- Job: carry hoses and cables along a tube cutting machine, in two bundles up to 30 mm thick, side by side. They weigh a few kilograms.
- Five places, one part. Positions run from the tray's start.
- Three trays lie in line at a pitch of 1,867 mm, on level bearers 100 mm wide. The bearers' middles are at 48 and 1,888; at 21 and 1,861; at -6 and 1,284.
- The fourth meets the end of a chain trough at 0 and lies on a bearer at 1,600.
- The fifth hangs along the upright face of a table rail.
- Motor cables leave over one side and hang free: at 710 in the first three places, at 810 and 1,833 in the fifth.
- Dusty workshop, oil mist.
- 1,000 a year.

The tray has to span between bearers and give every bundle something to be tied to. I make it a channel of 2 mm S235, laser-cut, bent, and welded to the frame.

- It is 80 mm wide and 25 mm high outside. The 76 mm inside takes two 30 mm bundles.
- Its length is 1,865 mm, which leaves 2 mm to the next tray in the line and still reaches every bearer.
- Seven rows of three 6 mm holes, 26 mm apart across the floor, let a cable tie go round either bundle alone.
- Pairs of 6 mm holes in one side wall, 16 mm apart, hold the hanging motor cables. They sit at 710, 810 and 1,833 mm. All three pairs are in every tray, so one cut pattern serves all five places.

The model, in OpenSCAD:

```openscad
// Cable tray.

$fn = 96;
eps = 0.01;

SHEET = 2;
INFEED_X = [2402, 4269, 6136];
OUTFEED_X = [9210, 10233];
CABLE_TRAY = [80, 25];  // width, height
CABLE_TRAY_L = INFEED_X[1] - INFEED_X[0];
CABLE_TRAYS_X = [INFEED_X[0] - 650, OUTFEED_X[0] - 750];
TRAY_TIES = [190, 335, 480, 850, 1120, 1500, 1770];
LOOP_TIE_X = 60;
BEND = 2 * SHEET;  // inside radius

loops = [
    INFEED_X[0] + LOOP_TIE_X - CABLE_TRAYS_X[0],
    OUTFEED_X[0] + LOOP_TIE_X - CABLE_TRAYS_X[1],
    OUTFEED_X[1] + LOOP_TIE_X - CABLE_TRAYS_X[1]
];

// A cylindrical cutter through one sheet, from z = 0 to z = SHEET.
module bore(diameter) {
    translate([0, 0, -eps])
        cylinder(d = diameter, h = SHEET + 2 * eps);
}

// A rectangle from bottom to top with its two lower corners rounded.
module trough(width, bottom, top, radius) {
    hull() {
        for (side = [-1, 1])
            translate([side * (width / 2 - radius), bottom + radius])
                circle(r = radius);
        translate([-width / 2, top - 1])
            square([width, 1]);
    }
}

// The section of the bent sheet.
module folded() {
    difference() {
        trough(CABLE_TRAY[0], 0, CABLE_TRAY[1], BEND + SHEET);
        trough(CABLE_TRAY[0] - 2 * SHEET, SHEET, CABLE_TRAY[1] + 1, BEND);
    }
}

difference() {
    rotate([90, 0, 90])
        linear_extrude(CABLE_TRAY_L - 2)
            folded();

    // Tie holes in the floor
    for (x = TRAY_TIES, y = [-26, 0, 26])
        translate([x, y, 0])
            bore(6);

    // Pairs of loop tie holes in the side
    for (x = loops, dx = [-8, 8])
        translate([x + dx, -CABLE_TRAY[0] / 2, 16])
            rotate([-90, 0, 0])
                bore(6);
}
```
